Each of two cup dispensers in an ice cream kiosk needs a magazine above it that keeps a stack of paper cups upright.

Heights are from the underside of the dispenser's plate.

- Cups: 78 mm over the rim, 3 mm rim height, nesting at 7 mm. The lowest cup's rim starts at -13.5 mm.
- A steel collar on the plate takes the magazine: 90.3 mm bore, from a ledge at +11 up to +31. The ledge reaches inwards to 83 mm diameter.
- Each magazine holds at least 50 cups. They come in packs of fifty, and a new pack should go in before the old one is used up.
- The operator must see how many are left, and an optical sensor stuck to the outside must see the cups.
- Cups must drop freely under their own weight.
- 400 a year.

Both the operator and the sensor look through the wall, so I take clear acrylic tube. Stock tube of 90 mm with a 3 mm wall has 0.15 mm all round in the 90.3 mm collar for glue, and its end stands on the ledge. Extruded tube can vary by more than that, so its outside must be checked.

The bore is 84 mm, 3 mm clear of the cups' rims all round. The stack stays upright, and a rim that has gone slightly oval doesn't jam.

The length follows from the packs. Fifty cups end at 49 x 7 + 3 - 13.5 = 332.5 mm, so a tube of 322 mm on the ledge would just do. I cut it to 400 mm. Its top is then at 411 mm and it holds 61 cups, so a whole pack goes in while eleven are left.

The cups weigh a few grams each, so strength doesn't matter here. The tube is sawn square and needs no holes.

The model, in build123d:

```python
"""Cup tube. Its lower end is at z = 0, which is the collar's ledge, 11 mm above the underside of the dispenser's plate."""

from build123d import *

CUP_TUBE = (90, 3, 400)
SKETCH_PLANE = {"x": Plane.YZ, "y": Plane.XZ, "z": Plane.XY}


def disc(d, centre=(0, 0)):
    return Face(Wire.make_circle(d / 2, Plane(origin=centre)))


def prism(sketch, axis, span, mode=Mode.ADD):
    """Extrudes a sketch along x (sketch in y, z), y (in x, z) or z (in x, y) over the span."""
    way = Vector(*(a == axis for a in "xyz"))
    extrude(Pos(way * min(span)) * (SKETCH_PLANE[axis] * sketch), abs(span[1] - span[0]), dir=way, mode=mode)


inner = CUP_TUBE[0] - 2 * CUP_TUBE[1]
outer = CUP_TUBE[0]
width = CUP_TUBE[2]

with BuildPart() as part:
    prism(disc(outer) - disc(inner), "z", (0, width))

result = part.part
```
